A laser scanner spins at 264°/s on top of an outdoor robot. It needs two identical shields, one on each side of its scan plane, so four a year. Origin: the scanner's optical centre on the spin axis; the scan plane is y = 0, z up.

- Keep 15 mm clear on each side of the scan plane.
- Scanner: 60 × 60 mm, from y = −61 to 26.
- Its bracket: 54 mm wide behind the scanner and 36 mm wide below it, at y = −64, down to the turntable. Its furthest corner is 80 mm from the origin.
- Turntable: 88 mm across, from z = −55 to −45. M3 screws come up through it at (±25, ±25).
- The drive below stands as high as z = −72, and its zero switch, 27 to 39 mm from the axis, as high as z = −64. A fixed sleeve, 88 mm across, rises round the axis to z = −57.

Each shield goes on sideways after the scanner is mounted, and comes off the same way. Sun, rain, twigs.

A round shield sheds rain and twigs and looks the same at every angle of the spin. I print it in PA12 powder, which allows the hollow shape with its feet in one piece, and have it dyed.

The skin is part of a 186 mm ball, 2.5 mm thick. Its inside radius of 90.5 mm clears the bracket's corner by 10 mm. A flat wall closes the side toward the scan plane at y = 16, so the pair leaves a 32 mm slot.

That wall has to pass over the scanner and bracket as the shield slides on. It therefore has a 63 mm square opening, and below it one 39 mm wide. Both shields get both openings, so one shape serves either side.

The skirt ends at z = −64, 8 mm above the pulleys, and leaves the bottom open for water to run out. That is level with the top of the zero switch, but the switch stands inside the sleeve and ends 39 mm from the axis. A 92 mm round clearance goes round the turntable and the sleeve, so the skirt stays 46 mm from the axis and passes the switch with 46 − 39 = 7 mm to spare. Two feet stand on it at x = ±25, with melted-in M3 inserts for the screws from below.

The model, in CadQuery:

```python
"""Ball lobe. The half of the ball on the +y side of the scan slot.

Here z = 0 lies 217 mm below the scanner's optical centre, which is at z = BALL_Z.
"""

import math
import cadquery as cq

TABLE_Z, TABLE_T, TABLE_D = 162, 10, 88
BALL_Z = 217
BALL_D = 186
BALL_SKIRT = 153
BALL_WALL = 2.5
BALL_SEAM = 76
SCAN_SLOT = 32
LOBE_FEET = (25, 25)


def block(x, y, z):
    """A box between pairs of coordinates."""
    return cq.Workplane("XY", origin=(x[0], y[0], z[0])).box(
        x[1] - x[0], y[1] - y[0], z[1] - z[0], centered=False
    )


def both(half):
    return -half, half


TABLE_TOP = TABLE_Z + TABLE_T

r, gap = BALL_D / 2, SCAN_SLOT / 2
ball = cq.Workplane("XY", origin=(0, 0, BALL_Z))
cavity = ball.sphere(r - BALL_WALL).intersect(
    block(both(r), (gap + BALL_WALL, r), (BALL_SKIRT - 1, BALL_Z + r))
)
seam = (
    cq.Workplane("XY", origin=(0, BALL_SEAM, BALL_Z))
    .moveTo(math.sqrt(r ** 2 - BALL_SEAM ** 2), 0)
    .circle(0.5)
    .revolve(360, (0, 0), (0, 1))
)
lobe = (
    ball.sphere(r)
    .intersect(block(both(r), (gap, r + 1), (BALL_SKIRT, BALL_Z + r)))
    .cut(cavity)
    .cut(seam)
)
for x in both(LOBE_FEET[0]):
    lobe = lobe.union(block((x - 5, x + 5), (gap, LOBE_FEET[1] + 5), (TABLE_TOP, TABLE_TOP + 10)))
lobe = lobe.cut(block(both(31.5), (0, gap + BALL_WALL), (BALL_Z - 31.5, BALL_Z + 31.5)))
lobe = lobe.cut(block(both(19.5), (0, gap + BALL_WALL), (BALL_SKIRT, BALL_Z)))
lobe = lobe.cut(
    cq.Workplane("XZ", origin=(0, gap, 0))
    .pushPoints([(x, TABLE_TOP + 6) for x in both(TABLE_D / 2 + 14)])
    .circle(5 / 2)
    .extrude(-BALL_WALL)
)
table_top = cq.Workplane("XY", origin=(0, 0, TABLE_TOP))
lobe = lobe.cut(table_top.circle((TABLE_D + 4) / 2).extrude(-(TABLE_TOP - BALL_SKIRT + 1)))
lobe = lobe.cut(
    table_top.pushPoints([(x, LOBE_FEET[1]) for x in both(LOBE_FEET[0])]).circle(4 / 2).extrude(7)
)

result = lobe
```
